A toy robot shows that it is switched on by a small light in its belly. Design the window over that light. The opening goes through a shell of ABS about 3 mm thick. It has round ends and measures 11.1 × 7.7 mm. At the middle of its upper edge is a notch for the stub of a mould gate, 3 mm wide, 0.45 mm high and 1.9 mm deep from the shell's inner face, open only to the inside. The lamp sits on a circuit board whose face lies 1.4 mm behind the shell's inner face, and the piece must stay clear of the board. It is put in from inside and may stand up to 3 mm proud outside. The lamp should be hard to see when it is off. Children will press and knock the window, and it must not come out. 100,000 are needed a year.

The piece has to pass light, hide a dark lamp and survive knocks, so I choose smoked polycarbonate, injection moulded. It is cemented into the opening. At its foot it measures 10.9 × 7.5 mm, which leaves about 0.1 mm all round for cement, and it tapers slightly outward so that it leaves the mould and enters from inside. The gate is at the middle of the upper side, within 1.5 mm of the foot; its stub, at most 0.5 mm long, lies in the opening's notch.

It is 4.8 mm high. Solid, it would cool slowly and sink, so it is hollow from behind: the hollow is 3 mm deep and leaves a 1.8 mm front and sides of about 1.2 mm. The hollow also keeps plastic away from the lamp. The front edge is bevelled over the last 0.7 mm, so that fingers and floor meet no sharp rim. A shallow dish, 0.5 mm deep, marks the middle of the face.

The model, in CadQuery:

```python
"""Belly lens, drawn at its place in the robot: Y is the height over the ground, and Z points out of the belly.
The shell's inner face lies at Z = 22.2 and the board's face at Z = 20.8."""

import math
import cadquery as cq

DRAFT = 1.2
SEAT = 0.06
BELLY_LENS, BELLY_LENS_FOOT, BELLY_LENS_H = (190, 11, 7.6), 22.6, 27.4  # (Y of its middle, wide, high), then Z of its foot and front


def lean(height, draft=DRAFT):
    return abs(height) * math.tan(math.radians(draft))


def lens_outline(h, by=0, inset=0):
    """The lens's outline at height h, grown by an amount; the inset then draws its curves' poles inward."""
    z, wide, high = BELLY_LENS
    x, r = (wide - high) / 2, high / 2 + by
    y, reach = r - inset, x + 4 * r / 3 - inset
    return (
        cq.Workplane("XY", origin=(0, z, h))
        .moveTo(x, -y)
        .bezier([(reach, -y), (reach, y), (x, y)], includeCurrent=True)
        .lineTo(-x, y)
        .bezier([(-reach, y), (-reach, -y), (-x, -y)], includeCurrent=True)
        .close()
        .val()
    )


def stack(*outlines):
    """A ruled loft through outlines."""
    return cq.Workplane(obj=cq.Solid.makeLoft(list(outlines), True))


def post(at, d, h0, h1, draft=0.6):
    """A round pin, d across at h0, that narrows toward h1."""
    return cq.Workplane(
        obj=cq.Solid.makeCone(
            d / 2,
            d / 2 - lean(h1 - h0, draft),
            abs(h1 - h0),
            cq.Vector(*at, h0),
            cq.Vector(0, 0, h1 - h0),
        )
    )


body = stack(
    lens_outline(BELLY_LENS_FOOT, -SEAT),
    lens_outline(BELLY_LENS_H - 0.7, -2 * SEAT),
    lens_outline(BELLY_LENS_H, -0.7),
)
pocket = stack(
    lens_outline(22, -1.3),
    lens_outline(BELLY_LENS_H - 1.8, -1.3, lean(BELLY_LENS_H - 1.8 - 22)),
)
dimple = post((0, BELLY_LENS[0]), 4.4, BELLY_LENS_H + 0.1, BELLY_LENS_H - 0.5, 30)

result = body.cut(pocket).cut(dimple)
```
